- Job: a ramp that one front roller of a sweeper's litter bin climbs as the bin is pushed home, and rests on while sweeping.
- Datum: floor under the drive axle; x sideways, y rearward, z up, in mm.
- Roller: 24 across, from x 213 to 223.5. Home centre at y 0, z 358; from there it travels 107 down a slope of 18 degrees toward the rear.
- It has to find the ramp again when the bin comes back in.
- Support: the frame's steel side plate, inner face at x 230. At z 306 the plate's rear edge is at y 125.
- The bin's side runs at x 210.
- Load: about 105 N per roller, with grit on the track.
- Two per machine, 2,000 a year.

A straight track with a light load needs no more than a length of flat bar, sawn square and welded to the side plate. I use 15 × 5 mm S235.

The 15 mm width reaches from the plate to x 215, so the roller bears on 8.5 mm of it and the bin's side still has 5 mm. The load acts about 11 mm from the plate: 105 × 11 = 1,155 N mm. If only 25 mm of the bar's length shares that, the stress is 11 MPa.

The length is 147 mm. The bar starts 15 mm uphill of the home position and carries on 25 mm past the end of the roller's travel, so its foot lies below the incoming roller and catches it. That brings the lower end to y 122, just inside the plate's rear edge, so the weld has backing along the whole bar.

The model, in CadQuery:

```python
"""Hopper rail. A ramp of flat bar; its foot lies 7 under the roller of a hopper that stands on the floor.

Drawn in the bar's own axes: z runs down the ramp from its upper end, y = 0 is the track and y = 5 the underside.
"""

import cadquery as cq

RAIL = (15, 147)
PLATE = 5

rail = cq.Workplane("XY").box(RAIL[0], PLATE, RAIL[1], centered=(True, False, False))

result = rail
```
